Each gripper has three jaws, 450 a year, with fingers up to 235 mm long and 8 kN at their ends. Heights from the mounting face, distances from the gripper's axis, jaw closed: it slides 17 mm outward in an aluminium T-slot 61 mm wide from 72.5 to 99.5, with R1.5 roots and a 34 mm neck up to 117.5; the finger takes two M16 screws at 68.5 and 117.5 mm, centred by 21 mm sleeves, 6 mm deep, with tops at 128.1, and a 5 mm pin at 93 mm, 10 mm deep; a cover lies at 117.5 out to 54 mm. A wedge drives it through a rib 24 mm wide and 10 thick on a 10 mm web, lowered in from above, whose inner undercut lies 10 mm behind a plane through 12 mm at height 117.5, sloping 17 outward in 30 down; switches below, at 117.5 or 123.5 mm, must sense the last 1.5 mm of opening or closing.

Thin walls, threads and sliding faces share one piece, so I want toughness as well as hardness: 42CrMo4 at 45 HRC. It is milled from flat bar, with the slanted slot cut on an angle plate, then hardened and ground.

The foot is 60 by 26.92 mm and the neck 33.92 mm, which leaves 0.08 mm of play in height and across the neck before the T-slot is anodised, and 0.04 mm after. The foot's edges are chamfered 1 mm and its inner end is ramped to lead under the lips. The slot for the rib is 24.4 mm wide, leaving walls of 4.8 mm in the neck, with R1.5 roots and a 2 mm deep funnel on top to catch the rib at assembly. These walls thin to 4.3 mm at the grinding wheel's run-out and to 3.8 mm at the funnel's rim.

The finger face, 75 mm long, stands at 122.1, and the inner end is stepped down to 117 to pass under the cover. Each M16 thread has 18 mm of full length below its sleeve seat. A recess in the sole, from 102 to 122 mm, switches the sensors.

The model, in CadQuery:

```python
"""Jaw."""

from math import atan2, cos, degrees, radians, sqrt, tan
import cadquery as cq

STROKE = 17  # each jaw
TRAVEL = 30  # piston
SLOPE = degrees(atan2(STROKE, TRAVEL))  # of the hooks, from the axis
EDGE, MOUTH = 0.5, 0.3  # chamfers on lead-ins and edges, and on the mouths of holes
HEIGHT = 128.1
TOP_Z = 117.5
NECK_W = 34
FLOOR_Z, LIP_Z = 72.5, 99.5
TARGET_FROM, TARGET_TO = 102, 122  # recess in each jaw's sole; a switch is off under it
NOSE_U = 12  # where the jaw's slanted end meets the housing's top
HOOK_W, WEB_W, LIP_T, RIB_T = 24, 10, 10, 10
HOOK_ROOT_R, HOOK_EDGE = 1.5, 1.5  # each root is round, and the edge that faces it is chamfered clear of the wheel's run-out
SIDE_GAP = 0.2
SLOT_W, MOUTH_W = HOOK_W + 2 * SIDE_GAP, WEB_W + 2 * SIDE_GAP
GUIDE_PLAY = 0.08  # anodising takes up half of it; jaws and ribs are ground to gauge, so that any jaw fits any place
FOOT_W = 60
FOOT_EDGE = 1  # chamfer that clears the T-slot's roots
FOOT_TIP_U, RAMP_L, RAMP_ANGLE = 24, 3, 15  # the foot's blunted inner end, and its ramp under the lips
FUNNEL_SIDE, FUNNEL_BACK, FUNNEL_DEPTH, FUNNEL_R = 1, 2, 2, 2.5  # lead-in for the wedge's rib
RELIEF_H, RELIEF_R = 4.5, 0.5  # run-out for the grinding wheel at the neck's root, as deep as its radius
SLEEVE_D = 21
SLEEVE_L = 12
SLEEVE_PROUD = 6
SLEEVE_PITCH = 49
JAW_TOP, JAW_STEP_Z = HEIGHT - SLEEVE_PROUD, TOP_Z - 0.5
SOLE_Z, FOOT_TOP = FLOOR_Z + GUIDE_PLAY / 2, LIP_Z - GUIDE_PLAY / 2
PAD_U, JAW_U = 55, 131  # the finger face, from and to
JAW_TIP_U, JAW_LEAD = NOSE_U + 3, 1.4  # the blunted nose, and the width of its lead-in chamfers
PAD_MIDDLE = (PAD_U + JAW_U) / 2
SLEEVE_US = (PAD_MIDDLE - SLEEVE_PITCH / 2, PAD_MIDDLE + SLEEVE_PITCH / 2)
SLEEVE_Z = HEIGHT - SLEEVE_L
FINGER_M, FINGER_THREAD, FINGER_DEPTH = 16, 24, 30
FINGER_PIN_D, FINGER_PIN_DEPTH = 5, 10
TARGET_W, TARGET_DEPTH, TARGET_R = 16, 4, 4.5  # the recess for the inductive switch
CORE = {4: 3.3, 5: 4.2, 6: 5, 8: 6.8, 10: 8.5, 16: 14}
HOOK = cq.Plane(origin=(NOSE_U, 0, TOP_Z), xDir=(STROKE, 0, -TRAVEL), normal=(TRAVEL, 0, STROKE))
HOOK_SECTION = cq.Plane(origin=(NOSE_U, 0, TOP_Z), xDir=(0, 1, 0), normal=(STROKE, 0, -TRAVEL))
LIP_U, BACK_U = (NOSE_U + depth / cos(radians(SLOPE)) + (TOP_Z - JAW_STEP_Z) * STROKE / TRAVEL for depth in (LIP_T, LIP_T + RIB_T))
FUNNELS = ((LIP_U - EDGE, BACK_U + FUNNEL_BACK, SLOT_W + 2 * FUNNEL_SIDE), (NOSE_U - FUNNEL_R, BACK_U, MOUTH_W + 2 * FUNNEL_SIDE))


def drilling(d, depth, wide_d=0, wide_depth=0, point_angle=140):
    """The room of a drilled hole below z = 0, with the drill's point, and a wider first length if it has one."""
    r = (wide_d or d) / 2
    step = [(r, -wide_depth), (d / 2, -wide_depth)] if wide_d else []
    tip = (0, -depth - d / 2 / tan(radians(point_angle / 2)))
    return (
        cq.Workplane("XZ")
        .polyline([(0, 0), (r, 0), *step, (d / 2, -depth), tip])
        .close()
        .revolve(360, (0, 0), (0, 1))
    )


def tapping(m, thread, depth):
    """The room of a tapped hole: the thread at its major diameter, and the core hole beyond it."""
    return drilling(CORE[m], depth, m, thread)


neck, drop = (NECK_W - GUIDE_PLAY) / 2, RAMP_L * tan(radians(RAMP_ANGLE))
length = JAW_U - JAW_TIP_U

jaw = (
    cq.Workplane("XY", origin=(JAW_TIP_U, 0, SOLE_Z))
    .box(length, FOOT_W, FOOT_TOP - SOLE_Z, centered=(False, True, False))
    .edges("|X")
    .chamfer(FOOT_EDGE)
)
jaw = jaw.union(
    cq.Workplane("XY", origin=(JAW_TIP_U, 0, SOLE_Z))
    .box(length, 2 * neck, JAW_STEP_Z - SOLE_Z, centered=(False, True, False))
)
jaw = jaw.cut(
    cq.Workplane("XY", origin=(JAW_TIP_U, 0, FOOT_TOP))
    .pushPoints([(0, side * (neck + RELIEF_R)) for side in (-1, 1)])
    .box(length, 4 * RELIEF_R, RELIEF_H, centered=(False, True, False))
    .edges("|X")
    .fillet(RELIEF_R)
)
jaw = jaw.cut(
    cq.Workplane("XY", origin=(0, 0, FOOT_TOP))
    .pushPoints([(JAW_TIP_U, side * neck) for side in (-1, 1)])
    .polygon(4, JAW_LEAD * sqrt(2))
    .extrude(TOP_Z - FOOT_TOP)
)

# The foot's ends lead under the lips and over the floor
for y in (-neck, FOOT_W / 2):
    jaw = jaw.cut(
        cq.Workplane("XZ", origin=(0, y, 0))
        .polyline([
            (NOSE_U, SOLE_Z), (FOOT_TIP_U, SOLE_Z), (FOOT_TIP_U, FOOT_TOP - drop),
            (FOOT_TIP_U + RAMP_L, FOOT_TOP), (NOSE_U, FOOT_TOP),
        ])
        .close()
        .moveTo(JAW_U, FOOT_TOP)
        .polygon(4, 2 * EDGE)
        .extrude(FOOT_W / 2 - neck)
    )
jaw = jaw.cut(
    cq.Workplane("XZ")
    .moveTo(JAW_U, SOLE_Z)
    .polygon(4, 2 * EDGE)
    .extrude(FOOT_W, both=True)
)

# The finger face stands above the housing; the inner end runs under the cover
jaw = jaw.union(
    cq.Workplane("XY", origin=(PAD_MIDDLE, 0, JAW_STEP_Z))
    .box(JAW_U - PAD_U, 2 * neck, JAW_TOP - JAW_STEP_Z, centered=(True, True, False))
    .faces(">Z")
    .edges()
    .chamfer(EDGE)
)
jaw = (
    jaw.faces(">Z")
    .workplane(origin=(0, 0, JAW_TOP))
    .pushPoints([(u, 0) for u in SLEEVE_US])
    .cskHole(SLEEVE_D, SLEEVE_D + 2 * MOUTH, 90, depth=JAW_TOP - SLEEVE_Z)
)
for u in SLEEVE_US:
    jaw = jaw.cut(tapping(FINGER_M, FINGER_THREAD, FINGER_DEPTH).translate((u, 0, JAW_TOP)))
jaw = jaw.cut(drilling(FINGER_PIN_D, FINGER_PIN_DEPTH).translate((PAD_MIDDLE, 0, JAW_TOP)))

# Slanted end with the T-slot for the wedge's rib, and a funnel at its top
jaw = jaw.cut(cq.Workplane(HOOK).rect(2 * TOP_Z, 2 * FOOT_W).extrude(-FOOT_W))
slot = (
    cq.Sketch()
    .push([(0, LIP_T + RIB_T / 2)])
    .rect(SLOT_W, RIB_T)
    .reset()
    .vertices()
    .fillet(HOOK_ROOT_R)
    .reset()
    .push([(0, LIP_T / 2)])
    .rect(MOUTH_W, LIP_T)
    .reset()
    .push([(side * MOUTH_W / 2, depth) for side in (-1, 1) for depth in (0, LIP_T)])
    .regularPolygon(HOOK_EDGE, 4)
    .reset()
    .clean()
)
jaw = jaw.cut(cq.Workplane(HOOK_SECTION).placeSketch(slot).extrude(TOP_Z))
for u0, u1, width in FUNNELS:
    funnel = cq.Sketch().rect(u1 - u0, width).vertices().fillet(FUNNEL_R).reset()
    jaw = jaw.cut(
        cq.Workplane(cq.Plane(origin=((u0 + u1) / 2, 0, JAW_STEP_Z), xDir=(1, 0, 0), normal=(0, 0, -1)))
        .placeSketch(funnel)
        .extrude(FUNNEL_DEPTH, taper=45)
    )

jaw = jaw.cut(
    cq.Workplane("XY", origin=(TARGET_FROM, 0, SOLE_Z))
    .box(TARGET_TO - TARGET_FROM, TARGET_W, TARGET_DEPTH, centered=(False, True, False))
    .edges("|Z")
    .fillet(TARGET_R)
)

result = jaw
```
